This part closes the sensor housing on top of a driverless truck and carries a navigation lidar above and a radio antenna below. The plastic housing's rim is 338 x 180 mm. From the rim's centre, four pillars with M6 threads stand at 115 mm to either side, 7 mm behind and 37 mm in front, and they carry all the weight. The lidar weighs 450 g, sits at the centre on a 74 mm base and has three M4 threads on a 52 mm circle; its lead leaves downwards. The antenna is 50 mm across, 68 mm left of centre, with two M4 threads 30 mm apart, and needs a metal surface behind it. The lidar must stay level while the truck brakes.

The antenna asks for metal and the lidar for a flat, stiff seat, so one flat plate serves as lid, mount and ground plane. Aluminium 5052-H32, 4 mm thick, does all three and adds little mass at the highest point of the truck.

It is cut to the rim's 338 x 180 mm with 12 mm corners. It rests on the four pillars and not on the plastic rim, which could creep and let the lidar tilt. The pillars' feet don't escape that yet: they stand on the housing's 3 mm plastic floor and clamp it to the steel pad below. Before the housing is made, the floor's four 6.6 mm holes must be opened to 10.5 mm, and each must get a steel sleeve, 10 mm outside, 6.4 mm inside and 3 mm long, for its pillar to stand on. Four 6.6 mm holes in the lid take the pillars' screws.

In the middle a 20 mm hole passes the lidar's lead, ringed by three 4.5 mm holes for its screws, which go in from below. Two more 4.5 mm holes at the left hold the antenna, with their screws from above. Lidar and antenna are mounted on the lid at the bench, and it then goes on as one unit. The laser cuts everything in one pass, with no bends to disturb the flatness.

The part in FreeCAD (millimetres):

```python
"""Head lid."""

import math
import FreeCAD as App
import Part
from FreeCAD import Vector

SIDES = (-1, 1)
CLEAR = {3: 3.4, 4: 4.5, 5: 5.5, 6: 6.6, 8: 9, 10: 11, 12: 13.5, 16: 17.5, 22: 22.3}


def corners(a, b):
    return [(s * a, t * b) for s in SIDES for t in SIDES]


def circle(diameter, count, start=0):
    turns = [math.radians(start + 360 * k / count) for k in range(count)]
    return [(diameter / 2 * math.cos(a), diameter / 2 * math.sin(a)) for a in turns]


PORTAL_Y = 455
HEAD_Y = 440
HEAD_SIZE = (338, 180)
HEAD_LID_T = 4
ANTENNA_X = -68
ANTENNA_BOLTS = [(0, -15), (0, 15)]
PILLARS = [(x, y + PORTAL_Y - HEAD_Y) for x, y in corners(115, 22)]
LIDAR_BOLTS = circle(52, 3, 90)


def oblong(wide, high, thick, radius):
    box = Part.makeBox(wide, high, thick, Vector(-wide / 2, -high / 2, 0))
    upright = [e for e in box.Edges if abs(e.CenterOfMass.z - thick / 2) < 1e-6]
    return box.makeFillet(radius, upright)


def holes(diameter, starts, depth):
    return [Part.makeCylinder(diameter / 2, depth, Vector(x, y, 0)) for x, y in starts]


lid = oblong(*HEAD_SIZE, HEAD_LID_T, 12)
lid = lid.cut(holes(CLEAR[6], PILLARS, HEAD_LID_T))
lid = lid.cut(holes(CLEAR[4], LIDAR_BOLTS + [(ANTENNA_X + x, y) for x, y in ANTENNA_BOLTS], HEAD_LID_T))
lid = lid.cut(holes(20, [(0, 0)], HEAD_LID_T))

result = lid
Part.show(result)
```
